Design the top plate of a stacker's support leg. It closes the 90 mm gap between two upright bars, each 15 mm thick and 62 mm high, over a 12 mm sole, and its front end butts on a bulkhead. From that end, the leg leaves the mast at 125 mm and is pushed up by 6.6 kN at a roller pivot at 1,052 mm. The first load roller's rim begins at 959 mm and needs the full height of the leg; tails on its rocking frame start at 925 mm and must stop under the plate. A lift cylinder with a 55 mm foot stands on the plate at 72 mm, 4 mm off the leg's centre line, and presses down with up to 21.7 kN; one M10 screw from below holds it. Nothing may rise above the bars, as a fork passes 4 mm over them. The trucks need 400 a year.

Two jobs set this plate: it is the upper flange of the leg, and the floor under a cylinder.

Without roof and sole, the two bars would take the 6.1 kN m at the mast with about 317 MPa, close to the yield of S355. With 12 mm plates top and bottom this falls to about 96 MPa.

The cylinder bends the plate across its 90 mm span. Taken as a strip 120 mm wide, less the screw hole, 12 mm gives about 130 MPa. A 6 mm plate would see four times that and yield.

The piece is a plain rectangle, 90 x 937 mm, laser-cut from S355. It ends 22 mm short of the roller's rim, and reaches 12 mm over the tails that stop under it. Its one hole, 11 mm, lets the M10 screw through with some room to place the cylinder. It is welded in flush with the tops of the bars.

The model, in FreeCAD:

```python
"""Leg roof. Its front end, from which the brief measures, lies at y = 228; x = 0 is the leg's centre line, and z = 0 the middle of the plate's thickness."""

import FreeCAD as App
import Part
from FreeCAD import Vector

RAIL_FRONT = 228
LEG_X = 220
LEG_W = 120
LEG_BAR = 15
LEG_GAP = LEG_W - 2 * LEG_BAR
LEG_ROOF_T = 12
LEG_WINDOW = 1165
CYLINDER_X, CYLINDER_Y = 216, 300
CLEAR = {3: 3.4, 4: 4.5, 5: 5.5, 6: 6.6, 8: 9, 10: 11, 12: 13.5, 16: 17.5}


def make_leg_roof():
    plate = Part.makeBox(LEG_GAP, LEG_WINDOW - RAIL_FRONT, LEG_ROOF_T,
                         Vector(-LEG_GAP / 2, RAIL_FRONT, -LEG_ROOF_T / 2))
    hole = Part.makeCylinder(CLEAR[10] / 2, LEG_ROOF_T + 2,
                             Vector(CYLINDER_X - LEG_X, CYLINDER_Y, -LEG_ROOF_T / 2 - 1))
    return plate.cut(hole)


result = make_leg_roof()
Part.show(result)
```
